Two cross rails carry a tool tray on a robot's deck; this is one of them, 120 a year. The tray's floor has to lie 30 mm above the deck. Three M10 screws pass down through floor, rail and deck, at the centre plane and 170 mm to either side, each in a steel sleeve of 20 mm diameter and 30 mm length that takes the clamping force.

The deck is thin sheet, 430 mm wide; the walls that hold it up stand 191 mm either side of centre. Tray and load weigh 292 kg, and bumps double that, so a rail takes 2.9 kN spread over its length. Lids on the deck start 28 mm ahead of and 30 mm behind the screws' line. The tray floor is at least 560 mm wide here. Rain and mud get in.

The rail has to reach over both walls, so that they carry the tray and the thin deck does not. I saw it 490 mm long from S355 box section: 54 mm past each wall's line, and still under the tray floor.

The section is 50 x 30 x 2.5 mm. Its height gives the 30 mm under the floor. Its width leaves 3 mm to the nearer lid and keeps metal beside the sleeves.

Three 20.25 mm holes are drilled right through for the sleeves, which are welded in. The middle hole is the weakest place, as it sits at mid span. There 2,900 N x 382 mm / 8 = 138 N m acts on 2,090 mm³, counting neither sleeve nor tray floor: 66 MPa against a yield of 355 MPa.

The part in FreeCAD (millimetres):

```python
"""Tray rail."""

import FreeCAD as App
import Part
from FreeCAD import Vector

RAIL_X, RAIL, RAIL_L, RAIL_WALL = (-334, 484), (50, 30), 490, 2.5
TRAY_BOLTS = [(x, y) for x in RAIL_X for y in (-170, 0, 170)]
RAIL_SLEEVE_D = 20  # wider than the screw's head, which clamps through it


def rounded_bar(width, height, radius, length):
    bar = Part.makeBox(length, width, height, Vector(-length / 2, -width / 2, -height / 2))
    long_edges = [e for e in bar.Edges if e.BoundBox.XLength > length / 2]
    return bar.makeFillet(radius, long_edges)


def box_section(size, wall, length):
    outer = rounded_bar(size[0], size[1], 2 * wall, length)
    inner = rounded_bar(size[0] - 2 * wall, size[1] - 2 * wall, wall, length)
    return outer.cut(inner)


RAIL_HOLES, RAIL_HOLE_D = sorted({y for _, y in TRAY_BOLTS}), RAIL_SLEEVE_D + 0.25

rail = box_section(RAIL, RAIL_WALL, RAIL_L)
for x in RAIL_HOLES:
    rail = rail.cut(Part.makeCylinder(RAIL_HOLE_D / 2, RAIL[1], Vector(x, 0, -RAIL[1] / 2)))

result = rail
Part.show(result)
```
